The robot's laser scanner looks out through a glass tube in the nose. Close behind the tube stands the hull's front wall, painted light silver, and it throws false echoes back. We need something that stops them.

Heights are from the floor, widths from the robot's centre plane. The wall is flat and 262 mm wide between two cheeks, with 10.5 mm corner radii. A support below it ends at 266 mm in the middle, and at 250 mm beyond 77 mm from the centre. A weld seam crosses at 318 mm, and its bead may spread 4 mm. The wall has two M3 threads at ±108 mm, 292 mm up. The glass comes within 6 mm of the wall at the centre and must not be touched. There is no load beyond vibration. Thirty a year.

The job is to put a dark, dull surface over the part of the wall that the scanner sees. A separate plate can be painted matt black on its own, which leaves only the surfaces round it to be blackened on the silver hull.

I make it from 2 mm aluminium, laser-cut, with nothing to bend. It leaves 4 mm to the glass at the closest point. The plate is 238 mm wide, which keeps it 12 mm from each cheek and so clear of the corner radii. It reaches from 266.5 to 313.5 mm above the floor: half a millimetre over the support, and 4.5 mm under the seam so that it lies flat beside the bead.

The plate alone would not stop every echo. The scanner would still see a silver strip of wall 12 mm wide at each end, and the silver inner faces and front edges of the cheeks beside it. A 16-line scanner usually looks 15° up and down, here from about 288 mm above the floor. At the plate's ends, 136 mm from its axis, that is 36 mm each way, from 252 to 324 mm: it also sees wall under the plate's outer parts, and the underside of the nose at the seam. At the outer corners of the cheeks' front edges, 154 mm from the axis, its lowest line is down at 247 mm. Its lowest lines touch the rear corners of the support's top. A wider flat plate would ride up on the corner radii, so I ask the designers of hull and support for a coat of matt black, brushed on before plate and support go on. It covers the bare wall round the plate, from 245 mm up to the seam, both cheeks' inner faces and their 14 mm front edges over the same height, the nose's underside outside the glass, and the support's top. The coat has no shape of its own, so the model below draws only the plate.

Two 3.4 mm holes take the M3 screws. They sit far out, where the round glass has curved away and leaves room for the heads. The heads are bright steel and almost level with the scanner's centre, so they are dabbed with the same black once the screws are tight. The corners have a 2 mm radius.

The part in build123d (millimetres):

```python
"""Lidar baffle. Matt black, against echoes from the hull's front wall; the bare surfaces round it are to be brushed matt black too. Drawn lying flat: x from the robot's centre plane, y up from the floor, z out from the wall."""

from contextlib import contextmanager
from build123d import *

SEAM = 318
CRADLE = (228, 266)
CLEARANCE = {2: 2.4, 2.5: 2.9, 3: 3.4, 4: 4.5, 5: 5.5, 6: 6.6, 8: 9}


def both(points):
    return [(s * x, y) for x, y in points for s in (1, -1)]


BAFFLE_SCREWS = both([(108, 292)])


@contextmanager
def boss(low, high, plane=Plane.XY, mode=Mode.ADD):
    """Extrudes the sketch drawn inside from low to high."""
    with BuildSketch(mode=Mode.PRIVATE) as sketch:
        yield sketch
    extrude(plane.offset(low) * sketch.sketch, amount=high - low, dir=plane.z_dir, mode=mode)


def rect(x0, x1, y0, y1, r=0, mode=Mode.ADD):
    with Locations(((x0 + x1) / 2, (y0 + y1) / 2)):
        RectangleRounded(x1 - x0, y1 - y0, r, mode=mode) if r else Rectangle(x1 - x0, y1 - y0, mode=mode)


def on(z, points):
    return [Pos(x, y, z) for x, y in points]


HOLES = []


def sunk_shape(places, *section, kind="plain"):
    HOLES.extend((kind, p, section) for p in places)
    cutter = Solid.revolve(Face(Wire.make_polygon([(r, 0, z) for r, z in ((0, 0), *section, (0, section[-1][1]))])), 360, Axis.Z)
    add([p * cutter for p in places], mode=Mode.SUBTRACT)


def drilled(places, d, depth):
    sunk_shape(places, (d / 2, 0), (d / 2, -depth))


def cleared(places, m, depth):
    drilled(places, CLEARANCE[m], depth)


with BuildPart() as baffle:
    with boss(0, 2):
        rect(-119, 119, CRADLE[1] + 0.5, SEAM - 4.5, 2)  # clear of the weld's bead
    cleared(on(2, BAFFLE_SCREWS), 3, 2)

result = baffle.part
```
